A folding drone needs the upper half of its front right arm, which carries a motor and hides its leads. Datum: hinge axis, z 0 at the hub's underside, folded arm along −y.

- Motor: centre (2.2, −85.5), face at z 10.4 so the rotor clears the body. Base 16.6 across, 2 thick, three M1.6 holes on a 10 mm circle, one of them straight beyond the centre; M1.6 × 3 screws. Its leads come down 5.9 from the centre, toward the hinge. Thrust 0.8 N.
- Body: 7.2 mm bore above the hub, mouth at z 7.2. Three 0.7 mm leads leave through it.
- Leaf spring: 4 wide, from z 2.8; its free nose is 5.3 mm inboard of the axis. It must hold the arm folded and after 125° of opening.
- Cover with leg, below: seam at z 2.2, climbing 4.4 along the arm. Its 1.2 mm screws meet the arm at (6.3, −4.8), (3.1, −70.5), and two points 4.2 beyond the motor's centre, 6.1 either side; the first is driven from above into the cover, the others from below. A landing pushes 43 N up under the motor; in a level one, the body's own feet meet the ground once the arms have given 2 mm.

Motor, hinge and wiring duct become one ABS moulding: a channel open at the bottom, with 1.1 mm walls. The open side gives room to lay the leads, and lets the core draw straight out.

The hub is 12 mm across. On top stands a 7 mm journal, 2 mm high, with a 4.6 mm bore; its 1.2 mm wall bears in the body while the leads pass along the axis. Two notches, about 0.33 mm deep and 125° apart, take the spring's nose. At their bottom the radius is 5.6 mm, so the spring stays pressed by 0.3 mm and the arm doesn't rattle.

The shank climbs by 4.4 mm to a 20 mm pod. There the motor sits in a pocket 1 mm deep, which centres its base. The floor is 1.1 mm thick, so a 3 mm screw puts 1.9 mm of thread into the 2 mm base and doesn't reach the windings.

Posts in the channel take three of the cover's screws, two of them beyond the motor's centre, where a landing pulls the leg away.

As a lever, the arm can't carry the landing's push: 43 N at 65 mm is 2.8 N m, some 240 MPa in the channel, and ABS yields at about 40. In a level landing it needn't, because the body's feet stop the bend at 2 mm: 3 × 2300 MPa × 3.3 mm × 2 mm / (65 mm)² is about 11 MPa. A landing on one leg has no such stop and bends the channel for good from about 7 N, so there the arm as drawn misses the 43 N. The cover must be cemented to it all along the seam, and both moulded in PC: the closed box, 10.5 × 7 mm with 1.1 mm walls, has a section modulus of 64 mm³ against the channel's 12, and 2.8 N m / 64 mm³ is about 44 MPa, where PC yields at about 60. A new motor then takes a new arm, and the body's hold on the hinge is still to be tested with the same 43 N.

CAD program (build123d, mm):

```python
"""Front right arm."""

import math
from functools import cache
from build123d import *

SIDES = (1, -1)
DRAFT = 1
WALL = 1.1
ARM_SCREW = (1.2, 4, 2.3, 1, 0.95)
FRONT_FOLD = 125
FRONT_HINGE, FRONT_MOTOR = (23.8, 26.5, 31.6), (2.2, -85.5)
FRONT_SHANK = [(5.2, 2.8), (11.9, -9.6, 5), (7.2, -80), (-1.8, -80), (0.9, -14.5, 5), (-5.2, -2.8)]
FRONT_RAMP = ((6, -20), -63, 11, 4.4)  # where the shank starts to climb, the way it climbs, run, rise
FRONT_ARM_SCREWS = [(6.3, -4.8), (3.1, -70.5)]
POD_SCREW = (-4.2, 6.1)
OVAL = (4.9, -54.5)
ARM_H, ARM_SEAM = 7, 2.2
HUB_D, POD_D = 12, 20
JOURNAL_D, JOURNAL_H, LEAD_BORE = 7, 2, 4.6
LEAF_T = 0.3
LEAF_R = 1.2
NOTCH_DEEP = 0.4
BASE_D = 16.6
BASE_HOLES = 10
SEAT_DEEP, MOTOR_LEADS = 1, 6.2


def turned(point, angle, about=(0, 0)):
    c, s = math.cos(math.radians(angle)), math.sin(math.radians(angle))
    return (about[0] + c * point[0] - s * point[1], about[1] + s * point[0] + c * point[1], *point[2:])


def oblong(x, y, width, length, radius=0, angle=0):
    return [turned((u * width / 2, v * length / 2, radius), angle, (x, y)) for u, v in ((1, 1), (-1, 1), (-1, -1), (1, -1))]


def outline(points, z=0, inset=0):
    """The face within the corners, at height z; inset moves all sides in, or each by its own amount."""
    count = len(points)
    corners = [Vector(p[0], p[1], z) for p in points]
    insets = list(inset) if isinstance(inset, (list, tuple)) else [inset] * count
    ways = [(corners[(k + 1) % count] - corners[k]).normalized() for k in range(count)]
    hand = math.copysign(1, sum(a.cross(b).Z for a, b in zip(corners, corners[1:] + corners[:1])))
    runs = []
    for k, corner in enumerate(corners):
        a, b = ways[k - 1], ways[k]
        sine = a.cross(b).Z
        tip = corner + (b * insets[k - 1] - a * insets[k]) * (hand / sine)
        radius = points[k][2] if len(points[k]) > 2 else 0
        radius = radius and max(radius - math.copysign(1, sine) * hand * (insets[k - 1] + insets[k]) / 2, 0.4)
        half = math.atan2(abs(sine), a.dot(b)) / 2
        reach = radius * math.tan(half)
        runs.append((tip - a * reach, tip + (b - a).normalized() * radius * (1 / math.cos(half) - 1), tip + b * reach))
    edges = []
    for run, following in zip(runs, runs[1:] + runs[:1]):
        if run[0] != run[2]:
            edges.append(Edge.make_three_point_arc(*run))
        edges.append(Edge.make_line(run[2], following[0]))
    return Face(Wire(edges))


def prism(plan, z0, z1, draft=DRAFT, inset=0):
    """An outline or a flat face drawn from z0 to z1, narrowing by the draft."""
    face = Pos(0, 0, z0) * plan if isinstance(plan, Face) else outline(plan, z0, inset)
    solid = Solid.extrude(face, (0, 0, z1 - z0))
    walls = [f for f in solid.faces() if abs(f.normal_at().Z) < 0.5]
    return solid.draft(walls, Plane((0, 0, z0), z_dir=(0, 0, z1 - z0)), draft) if draft else solid


def post(at, d, z0, z1, draft=DRAFT):
    """A round post or hole, d across at z0, narrowing to z1."""
    plane, height = Plane((at[0], at[1], z0), x_dir=(0, 1, 0), z_dir=(0, 0, z1 - z0)), abs(z1 - z0)
    return Solid.make_cone(d / 2, d / 2 - height * math.tan(math.radians(draft)), height, plane) if draft else Solid.make_cylinder(d / 2, height, plane)


def cut(shapes):
    add(shapes, mode=Mode.SUBTRACT)


def common(first, *others):
    for other in others:
        first = first.intersect(other)
        first = Compound(first) if isinstance(first, list) else first
    return first


def screw_seats(places, screw, seat, outside, inside):
    """Cuts a counterbore from outside to the head's seat, and the clearance hole on to inside."""
    lean = 2 * abs(outside - seat) * math.tan(math.radians(DRAFT))
    cut([post(at, screw[2] + 0.4 + lean, outside, seat) for at in places])
    cut([post(at, screw[0] + 0.25, seat, inside, 0) for at in places])


def pilot_holes(places, screw, mouth, seat):
    """Cuts the holes that screws with their heads at seat form their thread in."""
    floor = seat + math.copysign(screw[1] + 0.6, mouth - seat)
    cut([post(at, screw[4], mouth, floor, 0) for at in places])


FRONT_ARM = dict(shank=FRONT_SHANK, motor=FRONT_MOTOR, ramp=FRONT_RAMP, screws=FRONT_ARM_SCREWS, hinge=FRONT_HINGE, fold=FRONT_FOLD, leg=8.6)


def arm_plan(arm, inset=0, hub=HUB_D):
    """Hub, shank and motor pod as one flat face."""
    with BuildSketch() as plan:
        add(outline(arm["shank"], 0, inset))
        Circle(hub / 2)
        with Locations(arm["motor"]):
            Circle(POD_D / 2 - inset)
        necks = [v for v in plan.vertices() if abs((Vector(v) - Vector(arm["motor"])).length - POD_D / 2 + inset) < 0.01 and Vector(v).length < Vector(arm["motor"]).length - 5]
        fillet(necks, 7 + inset)
    return plan.sketch.face()


def beneath(arm, z):
    """All that lies under the level z of the hub, which climbs with the shank."""
    start, way, run, rise = arm["ramp"]
    with BuildSketch(Plane((*start, 0), x_dir=turned((1, 0), way), z_dir=turned((0, -1), way))) as side:
        with BuildLine():
            FilletPolyline((-60, z), (1.5, z), (run - 1.5, z + rise), (110, z + rise), radius=7.5)
            Polyline((110, z + rise), (110, -70), (-60, -70), (-60, z))
        make_face()
    face = side.sketch.face()
    return Solid.extrude(Pos(face.normal_at() * -70) * face, face.normal_at() * 140)


def toward_hub(arm):
    return math.degrees(math.atan2(-arm["motor"][1], -arm["motor"][0]))


def motor_screws(arm):
    return [turned((BASE_HOLES / 2, 0), toward_hub(arm) + angle, arm["motor"]) for angle in (60, 180, 300)]


def pod_screws(arm):
    """Two beside the cover's leg, beyond the motor's centre."""
    return [turned((POD_SCREW[0], side * POD_SCREW[1]), toward_hub(arm), arm["motor"]) for side in SIDES if arm is FRONT_ARM]


def arm_channel(arm):
    rise = arm["ramp"][3]
    top, (root, far) = ARM_H + rise, arm["screws"]
    seat = top - SEAT_DEEP
    with BuildPart() as channel:
        add(common(prism(arm_plan(arm), ARM_SEAM, top + 1), beneath(arm, ARM_H)))
        fillet(top_edges(channel.part, arm), 0.6)
        cut(common(prism(arm_plan(arm, WALL, HUB_D - 3.4), ARM_SEAM - 0.1, top), beneath(arm, ARM_H - WALL)))
        # hub: hollow journal, and a notch for the detent at each end of the swing
        add(post((0, 0), JOURNAL_D, ARM_H - 0.1, ARM_H + JOURNAL_H, 0))
        chamfer(channel.edges().filter_by(GeomType.CIRCLE).filter_by(lambda e: abs(e.radius - JOURNAL_D / 2) < 0.01).sort_by(Axis.Z)[-1], 0.3)
        cut(post((0, 0), LEAD_BORE, ARM_H + JOURNAL_H, ARM_H - 2, 0))
        notch = LEAF_R + LEAF_T + 0.1
        cut([post(turned((HUB_D / 2 - NOTCH_DEEP + notch, 0), angle), 2 * notch, ARM_H + 0.1, ARM_SEAM - 0.1, 0.5) for angle in (180, 180 - arm["fold"])])
        # motor seat
        add(post(arm["motor"], POD_D - WALL, top - 0.5, seat - WALL, 0))
        cut(post(arm["motor"], BASE_D + 0.3, top, seat, 0))
        cut([post(at, 1.85, top, seat - 2, 0) for at in motor_screws(arm)])
        cut(post(turned((MOTOR_LEADS, 0), toward_hub(arm), arm["motor"]), 3.2, top, seat - 2, 0))
        # the cover's screws
        add(post(root, 3.9, ARM_H - 0.7, ARM_H - 2.2))
        screw_seats([root], (*ARM_SCREW[:2], ARM_SCREW[2] - 0.2), ARM_H - 1.1, ARM_H, ARM_H - 3)
        add(post(far, 3.1, top - 0.7, rise + ARM_SEAM))
        pilot_holes([far], ARM_SCREW, rise + ARM_SEAM, rise + 1.1)
        cut(beneath(arm, ARM_SEAM))
        if arm is FRONT_ARM:
            add([post(at, 3.6, seat - 0.5, rise + ARM_SEAM) for at in pod_screws(arm)])
            cut([post(at, ARM_SCREW[4], rise + ARM_SEAM, seat, 0) for at in pod_screws(arm)])
            cut(prism(oblong(*OVAL, 2.6, 6.4, 1.25, -3), top + 0.1, top - 0.2, 0))
    return channel.part


def top_edges(part, arm, side=1):
    """The edges between an arm's flanks and its top (or, with side -1, its underside)."""
    faces = [f for f in part.faces() if f.normal_at().Z * side > 0.5]
    edges = [e for f in faces for e in f.edges()]
    return [e for e in edges if sum(e.is_same(other) for other in edges) == 1]


@cache
def make_front_right_arm():
    return arm_channel(FRONT_ARM)


result = make_front_right_arm()
```
